Beginners fly small quadcopters into walls, and a removable black guard at each rotor must meet the wall before the blades do. Taking the rotor's axis and the shoulder of the motor pod as origin, the pod offers an 8.8 mm spigot 1.5 mm high, with a 7 mm crown 0.5 mm higher, and a post 6.2 mm toward the body for a 1.2 x 5 mm screw. The propeller is 48 mm across, its blades stay above 3.5 mm, and its hub ends at 8.5 mm; neighbouring rotors stand 65 mm away. For the pocket each arm folds by 100° about a pivot 20 mm from its rotor, with the blades first laid along the arms. Folded, the rotors stand 42 mm apart, and an arm that folds before its neighbour carries its guard over that propeller's hub. The aircraft must stay within 150 mm square, which leaves 42.5 mm from the axis to each outer side. It must bear 2 N sideways at its middle and add little mass. Four per aircraft make 800,000 a year.

At 34.5 mm radius a full ring is 69 mm wide and would cross its neighbour, as the rotors are 65 mm apart. A smaller one would fit with the arms open, but not folded: at 42 mm even rings as tight as the 48 mm propellers would cross. It also carries rod on the inner side, where no wall comes. I use an arc of 106° on the outer side, on a single strut. It leaves 9.7 mm to the blade tips and takes under a third of a ring's rod.

Polypropylene is light and bends in a crash. The strut passes under the blades, 2 mm thick and 2.9 mm wide at its root. With 2 N at 28.7 mm from the collar the root sees 57 N mm of bending, or 22 MPa, and about 25 MPa with the twist from the raised arc, below the yield near 30 MPa.

The collar fits over the spigot and takes the push. An ear with one sunk screw stops it from turning: 2 x 34.5 / 6.2 = 11 N. The 1.6 mm rod ends in 2.3 mm balls, so no sharp end can scratch. The arc's rod runs at least 10.7 mm above the shoulder, so it passes 2.2 mm or more over the neighbour's hub when an arm folds. The arc's ends rise by a tilt of 9°.

The part in CadQuery (millimetres):

```python
"""Guard. The rotor's axis is the z axis and the body lies toward -x; z counts from the ground, so the pod's shoulder is at z = 22."""

import math
import cadquery as cq

PLAY = 0.05  # a side, between pieces that stand still
POD_TOP = 22
SPIGOT_R = 4.4
SPIGOT_TOP = 23.5
EAR_AT = 6.2
COLLAR_R, COLLAR_STEP_Z, COLLAR_TOP_R, COLLAR_TOP, COLLAR_LIP_R = 5.8, 23.7, 5.15, 24.5, 3.65
EAR_R, EAR_SEAT_Z = 1.9, 23.2
STRUT_T, STRUT_ROOT_W, STRUT_TIP_W, STRUT_KNEE, STRUT_SHOULDER = 2, 2.9, 1.9, 28, 33.1
ARC_R, ARC_Z, ARC_SWEEP, ARC_TILT, ROD_R, BALL_R = 34.5, 33.5, 106, 9, 0.8, 1.15  # the arc rises toward its ends
SMALL_SCREW = 1.2


def turned(points):
    """A section of (radius, z) points, revolved about the z axis."""
    return cq.Workplane("XZ").polyline(points).close().revolve(360, (0, 0, 0), (0, 1, 0))


root_z = POD_TOP + STRUT_T / 2
shift = STRUT_T / 2 * math.tan(math.atan2(ARC_Z - root_z, STRUT_SHOULDER - STRUT_KNEE) / 2)
low, high = ARC_Z - ROD_R + 0.15, ARC_Z + ROD_R - 0.15
strut = (
    cq.Workplane("XZ")
    .polyline([(SPIGOT_R, POD_TOP), (STRUT_KNEE + shift, POD_TOP), (STRUT_SHOULDER + shift, low), (ARC_R, low), (ARC_R, high),
               (STRUT_SHOULDER - shift, high), (STRUT_KNEE - shift, POD_TOP + STRUT_T), (SPIGOT_R, POD_TOP + STRUT_T)])
    .close()
    .extrude(STRUT_ROOT_W, both=True)
)
for x, z, radius in ((STRUT_KNEE + shift, POD_TOP, 3), (STRUT_KNEE - shift, POD_TOP + STRUT_T, 1.2), (STRUT_SHOULDER - shift, high, 1)):
    strut = strut.edges("|Y").edges(cq.selectors.NearestToPointSelector((x, 0, z))).fillet(radius)
outline = (
    cq.Workplane("XY", origin=(0, 0, POD_TOP))
    .polyline([(SPIGOT_R, -STRUT_ROOT_W / 2), (ARC_R, -STRUT_TIP_W / 2), (ARC_R, STRUT_TIP_W / 2), (SPIGOT_R, STRUT_ROOT_W / 2)])
    .close()
    .extrude(ARC_Z)
)
strut = (
    strut.intersect(outline)
    .edges()
    .filter(lambda e: abs(e.Center().y) > 0.5 and SPIGOT_R + 0.1 < e.Center().x < ARC_R - 0.1)
    .chamfer(0.2)
)

arc = (
    cq.Workplane("XZ")
    .moveTo(ARC_R, 0)
    .circle(ROD_R)
    .revolve(ARC_SWEEP, (0, 0, 0), (0, 1, 0))
    .rotate((0, 0, 0), (0, 0, 1), -ARC_SWEEP / 2)
)
for side in (1, -1):
    ball = (
        cq.Workplane("XY")
        .sphere(BALL_R)
        .rotate((0, 0, 0), (0, 0, 1), side * 90)
        .translate((ARC_R, 0, 0))
        .rotate((0, 0, 0), (0, 0, 1), side * ARC_SWEEP / 2)
    )
    arc = arc.union(ball)
arc = arc.rotate((ARC_R, 0, 0), (ARC_R, 1, 0), ARC_TILT).translate((0, 0, ARC_Z))

# Collar and the ear for its screw
collar = turned([(0, POD_TOP), (COLLAR_R, POD_TOP), (COLLAR_R - 0.05, COLLAR_STEP_Z), (COLLAR_TOP_R + 0.05, COLLAR_STEP_Z),
                 (COLLAR_TOP_R, COLLAR_TOP), (0, COLLAR_TOP)])
collar = collar.faces(">Z").edges().fillet(0.5)
collar = collar.edges("%CIRCLE").edges(cq.selectors.RadiusNthSelector(-2)).fillet(0.3)
ear = cq.Workplane(obj=cq.Solid.makeCone(EAR_R, EAR_R - 0.05, COLLAR_TOP - POD_TOP + 0.1, pnt=cq.Vector(-EAR_AT, 0, POD_TOP)))
bore = turned([(0, POD_TOP), (SPIGOT_R + 0.25, POD_TOP), (SPIGOT_R + PLAY, POD_TOP + 0.25), (SPIGOT_R + PLAY, SPIGOT_TOP + PLAY),
               (COLLAR_LIP_R, SPIGOT_TOP + PLAY), (COLLAR_LIP_R + 0.05, COLLAR_TOP + 1), (0, COLLAR_TOP + 1)])
screw_hole = (
    cq.Workplane("XY", origin=(-EAR_AT, 0, POD_TOP - 1))
    .circle(SMALL_SCREW / 2 + 0.1)
    .extrude(EAR_SEAT_Z + 0.5 - POD_TOP + 1)
)
screw_head = (
    cq.Workplane("XY", origin=(-EAR_AT, 0, EAR_SEAT_Z))
    .circle(SMALL_SCREW + 0.02)
    .extrude(COLLAR_TOP + 0.1 - EAR_SEAT_Z)
)
guard = collar.union(ear).union(strut).cut(bore).cut(screw_hole.union(screw_head)).union(arc)

result = guard
```
